- The sprung bolt head that snaps into the keeper when a door is shut and holds it.
- Datum: x inward from the forend's outer face; y up and z toward the door, from the middle of the forend's opening.
- Opening: 19.1 high, 15.6 wide, in 1.9 sheet. A cover guides the head at z +7.8.
- Travel: 13 mm; drawn, the head must be flush with the forend. A spring pushes it out with 3.4 to 9.3 N, and it must stop itself.
- Stem: 2.28 thick sheet on the plane y 0, from x 2.0 inward, z ±7.2, with a 3 mm cross hole at x 6.2.
- Room inside, latch out: x up to 12, y ±11.5.
- The keeper's edge meets the door side, with up to 40 N on the door. Afterwards a seal may press the room side with 60 N.
- 60,000 a year.

A bevel, a stop shoulder and a slot for the stem in one small block suit zinc die casting, with chrome for rust and wear.

The nose is 18.5 × 15 and stands out 13. Its door side slopes at 48° and rounds into a steeper facet at the tip, so the keeper's edge pushes it in. The room side stays flat to hold the door.

Behind the forend a 21 mm high shoulder, back to x 9.5, stops the head. The casting parts at the shoulder's front face, with 0.8° of draft on the nose and 1.2° on the shoulder.

A slot 2.48 wide takes the stem, and a 3 mm hole drilled across at x 6.2 takes a pin through both. Three cores follow the bevel from behind and leave walls of about 1.8, which saves metal and avoids thick spots that would shrink.

The model, in FreeCAD:

```python
"""Latch head."""

from math import radians, tan

import FreeCAD as App
import Part
from FreeCAD import Vector

SHEET = 1.9
SLIP = 0.1
STROKE = 13
LATCH_H = 18.5
STEM_T = 2.28
LATCH_T, LATCH_END, LATCH_SHOULDER, LATCH_WALL = 15, 9.5, 21, 1.8
BEVEL_LAND, BEVEL_END, BEVEL_ANGLE, BEVEL_KNEE, BEVEL_R, EASE_X = 1, -1.5, 48, -10.5, 20, -5.5
LATCH_PIN_X = 6.2
LATCH_PIN_D = 3
STEM_LEDGE = 2.6


def rounded_rect(x, y, width, height, radius):
    """Wire across the latch at x, centred on y."""
    w, h = width / 2, height / 2
    a, b = w - radius, h - radius
    k = radius * 0.5 ** 0.5

    def at(u, v):
        return Vector(x, y + u, v)

    return Part.Wire([
        Part.LineSegment(at(-a, -h), at(a, -h)).toShape(),
        Part.Arc(at(a, -h), at(a + k, -b - k), at(w, -b)).toShape(),
        Part.LineSegment(at(w, -b), at(w, b)).toShape(),
        Part.Arc(at(w, b), at(a + k, b + k), at(a, h)).toShape(),
        Part.LineSegment(at(a, h), at(-a, h)).toShape(),
        Part.Arc(at(-a, h), at(-a - k, b + k), at(-w, b)).toShape(),
        Part.LineSegment(at(-w, b), at(-w, -b)).toShape(),
        Part.Arc(at(-w, -b), at(-a - k, -b - k), at(-a, -h)).toShape(),
    ])


def tapered_block(start, end, y, width, height, radius, taper):
    """Rounded block along x that narrows from start to end by taper degrees a side."""
    inset = abs(end - start) * tan(radians(taper))
    return Part.makeLoft(
        [
            rounded_rect(start, y, width, height, radius),
            rounded_rect(end, y, width - 2 * inset, height - 2 * inset, radius - inset),
        ],
        True,
        True,
    )


def prism(points, reach):
    """Polygon extruded by the vector reach to both sides."""
    face = Part.Face(Part.makePolygon(points + [points[0]]))
    return face.translated(reach * -1).extrude(reach * 2)


def latch_casting():
    back, front = -LATCH_T / 2, LATCH_T / 2
    tip, slope = Vector(-STROKE, 0, back + BEVEL_LAND), tan(radians(BEVEL_ANGLE))
    knee, ease, root = [
        Vector(x, 0, front + (x - BEVEL_END) * slope) for x in (BEVEL_KNEE, EASE_X, BEVEL_END)
    ]

    head = tapered_block(SHEET, -STROKE, 0, LATCH_H, LATCH_T, 0.4, 0.8)

    # bevel, which rounds over into a steeper facet at the tip
    bevel = prism([tip, knee, root, Vector(-STROKE, 0, front)], Vector(0, LATCH_H, 0))
    knee_edge = min(bevel.Edges, key=lambda e: e.CenterOfMass.distanceToPoint(knee))
    bevel = bevel.makeFillet(BEVEL_R, [knee_edge])
    head = head.cut(bevel)

    # the bevel's eased edges
    chord = ease - tip
    outward = Vector(-chord.z, 0, chord.x).normalize()
    chord.normalize()
    easing = prism(
        [
            tip + Vector(0, y, 0) + outward * d
            for y, d in [(LATCH_H / 2, -0.1), (LATCH_H / 2, 1), (LATCH_H / 2 - 4.2, 1)]
        ],
        chord * (2 * STROKE),
    )
    head = head.cut(easing)
    head = head.cut(easing.mirror(Vector(0, 0, 0), Vector(0, 1, 0)))

    # shoulder
    shoulder = tapered_block(SHEET, LATCH_END, 0, LATCH_SHOULDER, LATCH_T, 0.4, 1.2)
    head = head.fuse(shoulder).removeSplitter()

    # slot for the stem
    inner = STEM_T / 2 + SLIP
    outer = inner + (LATCH_END - SHEET) * tan(radians(1.5))
    slot = prism(
        [
            Vector(SHEET, -inner, 0),
            Vector(LATCH_END, -outer, 0),
            Vector(LATCH_END, outer, 0),
            Vector(SHEET, inner, 0),
        ],
        Vector(0, 0, LATCH_T),
    )
    head = head.cut(slot)

    # three cores that follow the bevel
    side_cores = [
        tapered_block(LATCH_END, 4 - STROKE, y, 5, LATCH_T - 2 * LATCH_WALL, 1.2, 1.6)
        for y in (-10.4 / 2, 10.4 / 2)
    ]
    stem_core = tapered_block(SHEET, 7 - STROKE, 0, STEM_T, LATCH_T - 2 * STEM_LEDGE, 0.8, 1.6)

    along = Vector(1, 0, slope).normalize() * (2 * LATCH_H)
    inward = Vector(slope, 0, -1).normalize()
    near = root + inward * LATCH_WALL
    far = near + inward * (4 * LATCH_H)
    behind_bevel = prism(
        [near - along, near + along, far + along, far - along],
        Vector(0, 2 * LATCH_H, 0),
    )

    for core in side_cores + [stem_core]:
        core = core.common(behind_bevel)
        edges = [e for e in core.Edges if e.BoundBox.XMax < 0]
        head = head.cut(core.makeFillet(0.35, edges))
    return head


pin_hole = Part.makeCylinder(
    LATCH_PIN_D / 2,
    2 * LATCH_SHOULDER,
    Vector(LATCH_PIN_X, -LATCH_SHOULDER, 0),
    Vector(0, 1, 0),
)

result = latch_casting().cut(pin_hole).removeSplitter()
Part.show(result)
```
